A glass screen, 2.3 mm thick, stands loose in a slot in the front of a small robot and must not rattle or jump when the robot walks. Two posts under the robot's lid come down over its upper edge; each post ends in a face 8 × 3 mm, 1.4 mm above the glass. This part fills that gap and presses the screen onto its ledges. The posts and the slot are printed, so the gap varies by a few tenths of a millimetre. The lid is taken off now and then, and the part must stay on its post. The yearly need is 800, for dry rooms.

Glass beside printed plastic calls for something soft, so I use self-adhesive foam, cut on the laser. No tool is needed for so small a piece.

It is 2 mm thick in a 1.4 mm gap, squeezed by 0.6 mm or 30 %. If the gap comes out 0.3 mm larger, 0.3 mm of squeeze is left and the screen is still held. The outline is that of the post, 8 × 3 mm, so that the whole face holds the adhesive. R1 corners keep it from peeling when the lid comes off.

The part in FreeCAD (millimetres):

```python
"""Screen pad."""

import FreeCAD as App
import Part
from FreeCAD import Vector

SCREEN_PAD = (8, 3)
SCREEN_PAD_T = 2

length, width = SCREEN_PAD
pad = Part.makeBox(length, width, SCREEN_PAD_T, Vector(-length / 2, -width / 2, 0))

# Round the four upright corners
corners = [
    e for e in pad.Edges
    if abs(e.Vertexes[0].Z - e.Vertexes[-1].Z) > SCREEN_PAD_T / 2
]
pad = pad.makeFillet(1, corners)

result = pad
Part.show(result)
```
